Design the vessel of a 1000 ml measuring cylinder: it holds the liquid, shows its volume and pours it. We need 30,000 a year.

Heights are from the seam with the foot.
- The foot is borosilicate glass 3.3. Its top is 64 mm across at the seam, domed 0.8 mm in the middle, and its flank leans inwards by 3° going up. The joint is permanent and free of crevices.
- Marks from 100 to 1000 ml every 10 ml, at least 3 mm apart, true to ±10 ml as delivered at 20 °C. About 1.5 ml stays behind as film.
- The reader can see that the eye is level.
- At least 80 mm free above the top mark; total height at most 484 mm.
- At most 500 g.
- One narrow stream when poured.
- Acetone, bleach, brushing, steam at 121 °C, dry heat at 200 °C.

Equal volumes must give equal heights, so I start from drawn tube, in the foot's own glass so that the two can be fused. Stock of 66 × 2.2 mm has a 61.6 mm bore: 10 ml is 3.36 mm, and the vessel is 437 mm tall and about 446 g.

On a glass lathe the end is drawn shut, narrowed to 64 mm and bedded on the dome. The inside corner gets a 2.5 mm radius, a little over one wall. The top mark sits 339 mm up, which leaves about 95 mm to the lip.

The spout is pushed out of the softened wall at 38°, and the rim sinks about 3 mm to its lip. Edges are rounded to 1 mm.

A bore 0.4 mm off changes a litre by 13 ml, so each scale is matched to measured water. The 91 lines are fired enamel on an unbroken wall, drawn proud to be visible. Rings at the hundreds run 310°, so front and back align when the eye is level.

Lines alone would not show a volume: a miscounted ring is an error of 100 ml. So the print includes the figures 100 to 1000, 5 mm high, each just above its ring and to the right of the short lines, with "ml", "Ex" and "20 °C" above the top mark.

The model, in CadQuery:

```python
"""Barrel."""

import cadquery as cq
from math import atan2, cos, pi, radians, sin, sqrt, tan

HEIGHT = 453
WAIST_D = 64
CROWN_H = 0.8  # the foot's domed top meets the soft floor in its middle first and drives the air out
FOOT_H = 16
FOOT_DRAFT = 3
DRAFT = tan(radians(FOOT_DRAFT))
TUBE_D = 66
WALL = 2.2  # the lightest stock tube of this diameter
FLOOR_T = 3
FLOOR_R = 2.5
WAIST_H = 1.5
HEEL_H = 4
HEEL_R = 5
PIP_D = 20  # the swelling where the tube was drawn shut
PIP_TOP_D = 16
PIP_H = 0.5
RIM_R = 1
BORE = TUBE_D - 2 * WALL
BORE_R = BORE / 2
BARREL_R = TUBE_D / 2
BARREL_H = HEIGHT - FOOT_H
HEEL = [(WAIST_D / 2 - WAIST_H * DRAFT, WAIST_H), (BARREL_R, HEEL_H)]  # carries the slope of the foot's flank on across the seam
SPOUT_H = 16
SPOUT_LEAN = 38
SPOUT_VEE = 50
SPOUT_R = 5
SPOUT_BLEND = 8
LIP_OUT = 10
LIP_DROP = 3
LIP_RUN = 14
CAPACITY = 1000
RING_STEP = 100
DIVISION = 10
FILM = 1.5  # stays on the wall when the full cylinder is poured out (Ex)
MENISCUS = 1.4  # climbs the wall above the level that is read
MARK_W = 0.4
MARK_H = 0.15  # the fired enamel is a fifth as thick; drawn in relief so that the scale can be read
SCALE_AT = -90
SHORT_ARC = 58
MEDIUM_ARC = 100
RING_ARC = 310
RING_END = 10  # the rings are open from here on, at the back right
FIGURE_H = 5
FIGURE_LIFT = 1  # from a ring up to the foot of its figures
FIGURES_AT = -43  # their middle, so that even "1000" stays clear of the short lines
TYPE_SIZE = FIGURE_H / 0.72  # a figure is 0.72 of its type size high


def dose(ml):
    """The water that the cylinder holds when it delivers ml."""
    return ml * (1 + FILM / CAPACITY)


def level(ml):
    """Height of a mark above the seam, in a nominal tube. Each cylinder's scale is set by its own water levels."""
    corner = (1 - pi / 4) * FLOOR_R**2 * pi * BORE
    pip = pi / 4 * PIP_D * PIP_TOP_D * PIP_H
    return FLOOR_T + (1000 * (dose(ml) - MENISCUS) + corner + pip) / (pi * BORE_R**2)


def graduation():
    """Each mark's height, first angle and arc: a ring each 100 ml, a medium line each 50, a short line each 10."""
    for ml in range(RING_STEP, CAPACITY + 1, DIVISION):
        arc = {0: RING_ARC, RING_STEP / 2: MEDIUM_ARC}.get(ml % RING_STEP, SHORT_ARC)
        yield level(ml), RING_END - arc if arc == RING_ARC else SCALE_AT - arc / 2, arc


def spouted_column(inset, base):
    """The barrel's outside (inset 0) or its room (inset WALL), from base to just past the rim."""
    lean, flare = radians(SPOUT_LEAN), radians(SPOUT_VEE / 2)
    across = cq.Plane(
        origin=(-BARREL_R, 0, BARREL_H - SPOUT_H),
        xDir=(cos(lean), 0, sin(lean)),
        normal=(-sin(lean), 0, cos(lean)),
    )
    apex = SPOUT_R - (SPOUT_R - inset) / sin(flare)
    side = BORE_R * tan(flare)
    top = BARREL_H + WALL + inset
    beak = (
        cq.Sketch()
        .polygon([(apex, 0), (apex + BORE_R, -side), (apex + BORE_R, side), (apex, 0)])
        .vertices("<X")
        .fillet(SPOUT_R - inset)
    )
    tube = cq.Workplane("XY", origin=(0, 0, base)).circle(BARREL_R - inset).extrude(top - base)
    column = (
        cq.Workplane(across)
        .workplane(offset=-2 * SPOUT_H)
        .placeSketch(beak)
        .extrude(4 * SPOUT_H)
        .intersect(cq.Workplane("XY").box(2 * TUBE_D, 2 * TUBE_D, top, centered=(True, True, False)))
        .union(tube)
    )
    column = (
        column.edges()
        .filter(lambda e: e.geomType() != "LINE" and BARREL_H - 2 * SPOUT_H < e.Center().z < BARREL_H)
        .fillet(SPOUT_BLEND + inset)
    )
    if inset:
        column = column.edges("<Z").fillet(FLOOR_R)
    return column


def enamel_line(arc):
    """One mark, from +x round the barrel: a low ridge of enamel, with the hoop of wall that it lies on."""
    hoop = (
        cq.Workplane("XY", origin=(0, 0, -MARK_W / 2))
        .circle(BARREL_R)
        .circle(BARREL_R - MARK_W)
        .extrude(MARK_W)
    )
    return (
        cq.Workplane("XZ")
        .polyline([(BARREL_R, -MARK_W / 2), (BARREL_R + MARK_H, 0), (BARREL_R, MARK_W / 2)])
        .close()
        .revolve(arc, (0, 0), (0, 1))
        .union(hoop)
    )


def labels():
    """Each printed text, its height and angle: a figure at each ring, then unit and calibration above the scale."""
    for ml in range(RING_STEP, CAPACITY + 1, RING_STEP):
        yield str(ml), level(ml) + FIGURE_LIFT, FIGURES_AT
    for row, text in enumerate(("20 °C", "Ex", "ml"), 1):
        yield text, level(CAPACITY) + 2 * FIGURE_H * row, SCALE_AT


def enamel_text(text):
    """Text in enamel, centred at -90 degrees with its foot at height 0, and rooted in the wall."""
    skin = (
        cq.Workplane("XY", origin=(0, 0, -FIGURE_H))
        .circle(BARREL_R + MARK_H)
        .circle(BARREL_R - MARK_W)
        .extrude(3 * FIGURE_H)
    )
    front = cq.Plane(origin=(0, -BARREL_R / 2, 0), xDir=(1, 0, 0), normal=(0, -1, 0))
    letters = cq.Compound.makeText(text, TYPE_SIZE, BARREL_R, halign="center", valign="bottom", position=front)
    return letters.intersect(skin.val())


base = FLOOR_T + FLOOR_R
outside, room = spouted_column(0, base), spouted_column(WALL, FLOOR_T)
lines = {arc: enamel_line(arc) for arc in (RING_ARC, MEDIUM_ARC, SHORT_ARC)}
tip = -BARREL_R - LIP_OUT

# Closed end, drawn in to the waist and bedded on the foot's crown
crown_r = ((WAIST_D / 2) ** 2 + CROWN_H**2) / (2 * CROWN_H)
crown_mid = (WAIST_D / 4, CROWN_H - crown_r + sqrt(crown_r**2 - (WAIST_D / 4) ** 2))
barrel = (
    cq.Workplane("XZ")
    .moveTo(0, CROWN_H)
    .threePointArc(crown_mid, (WAIST_D / 2, 0))
    .lineTo(*HEEL[0])
    .lineTo(*HEEL[1])
    .lineTo(BARREL_R, base)
    .lineTo(0, base)
    .close()
    .revolve(360, (0, 0), (0, 1))
    .edges("%CIRCLE")
    .filter(lambda e: CROWN_H < e.Center().z < (HEEL_H + base) / 2)
    .fillet(HEEL_R)
    .union(outside)
    .cut(room)
)

# Swelling in the floor
barrel = barrel.union(cq.Solid.makeCone(PIP_D / 2, PIP_TOP_D / 2, PIP_H, cq.Vector(0, 0, FLOOR_T)))

# Rim: level, sinking to the lip of the spout, and fire-polished round
droop = 2 * atan2(LIP_DROP, LIP_RUN)
above = (
    cq.Workplane("XZ", origin=(0, BORE, 0))
    .moveTo(BORE, BARREL_H)
    .lineTo(tip + LIP_RUN, BARREL_H)
    .tangentArcPoint((tip, BARREL_H - LIP_DROP), relative=False)
    .line(-BORE * cos(droop), -BORE * sin(droop))
    .vLineTo(2 * HEIGHT)
    .hLineTo(BORE)
    .close()
    .extrude(2 * BORE)
)
barrel = (
    barrel.cut(above)
    .edges("not |Y")
    .filter(lambda e: e.BoundingBox().zmin > BARREL_H - LIP_DROP - RIM_R)
    .fillet(RIM_R)
)

# Graduation; the wall keeps a face of its own from each mark to the next
marks = cq.Workplane("XY").newObject(
    [lines[arc].val().moved(cq.Location((0, 0, z), (0, 0, 1), start)) for z, start, arc in graduation()]
)
# Figures, unit and calibration, in the same enamel
figures = cq.Workplane("XY").newObject(
    [enamel_text(text).moved(cq.Location((0, 0, z), (0, 0, 1), at + 90)) for text, z, at in labels()]
)
result = barrel.union(marks, clean=False).union(figures, clean=False)
```
